A copper hood inside our vacuum pump needs cooling water, which this part supplies. It also carries the hood, which weighs 0.75 kg and has no other support.

Heights are from the underside of a steel ring, 350 mm in bore and 450 mm outside. Two level passages run through the ring at height 7 mm, 80 mm to either side of the pump's axis. They are 6.2 mm wide from 156 to 162 mm out and 7 mm beyond. The hood's flat top, 57 mm in radius, lies 8 mm below the datum. Above it, a cover reaches down to height 6 mm within a radius of 115 mm.

Hose fittings sit on both ends, from 318 to 362 mm out, and go on last. Allow 14 N sideways at their outer ends. Water is at 4 bar, with high vacuum around the inner part. 120 a year.

A leak here would put water into the vacuum, so the loop is one bent length with no water joint inside the pump. It is 6 x 1 mm tube in stainless 304, brazed into the ring's narrow lands and onto the hood.

From the fitting's end to the land is 200 mm, and the tube's section modulus is 17 mm3: 14 x 200 / 17 = 165 MPa. Stainless stands that; copper softened by brazing would bend. The hood's weight adds little: 3.7 N on each leg gives 3.7 x 156 / 17 = 34 MPa.

On the hood the tube makes a half circle of 50 mm radius with straight legs, close to the edge of the flat. The legs then spread from 50 to 80 mm off the axis and rise 12 mm to the passages. The outer legs are straight from 155 mm outward, so the loop slides into the ring from inside.

The model, in FreeCAD:

```python
"""Water loop.

The origin is on the pump's axis, level with the middle of the passages: 7 mm above the ring's underside.
x points outward along the passages. COLD_Z (the hood's top) and LOOP_Z (the passages) are heights
in the whole pump; only their difference counts here.
"""

import math

import FreeCAD as App
import Part
from FreeCAD import Vector

BRAZE_GAP = 0.1
COLD_Z = 608
LOOP_D = 6
LOOP_T = 1
LOOP_Z = 623
LOOP_Y = 80
LOOP_REACH = 326
LOOP_R = 50
LOOP_JOG = (140, 90)


def fillet_polyline(points, radius):
    edges = []
    start = points[0]
    for before, corner, after in zip(points, points[1:], points[2:]):
        u = (before - corner).normalize()
        v = (after - corner).normalize()
        half = u.getAngle(v) / 2
        setback = radius / math.tan(half)
        middle = corner + (u + v).normalize() * (radius / math.sin(half) - radius)
        arc_start = corner + u * setback
        arc_end = corner + v * setback
        edges.append(Part.LineSegment(start, arc_start).toShape())
        edges.append(Part.Arc(arc_start, middle, arc_end).toShape())
        start = arc_end
    edges.append(Part.LineSegment(start, points[-1]).toShape())
    return edges


def loop_path():
    low = COLD_Z + LOOP_D / 2 + BRAZE_GAP / 2 - LOOP_Z
    inlet, outlet = [
        [Vector(LOOP_REACH, s * LOOP_Y, 0), Vector(LOOP_JOG[0], s * LOOP_Y, 0),
         Vector(LOOP_JOG[1], s * LOOP_R, low), Vector(0, s * LOOP_R, low)]
        for s in (-1, 1)
    ]
    bend = Part.Arc(Vector(0, -LOOP_R, low), Vector(-LOOP_R, 0, low), Vector(0, LOOP_R, low)).toShape()
    return Part.Wire(fillet_polyline(inlet, LOOP_R) + [bend] + fillet_polyline(outlet[::-1], LOOP_R))


def sweep_circle(path, radius):
    circle = Part.Circle(Vector(LOOP_REACH, -LOOP_Y, 0), Vector(-1, 0, 0), radius)
    return path.makePipeShell([Part.Wire(circle.toShape())], True, False)


path = loop_path()
d = LOOP_D
wall = LOOP_T

result = sweep_circle(path, d / 2).cut(sweep_circle(path, d / 2 - wall))
Part.show(result)
```
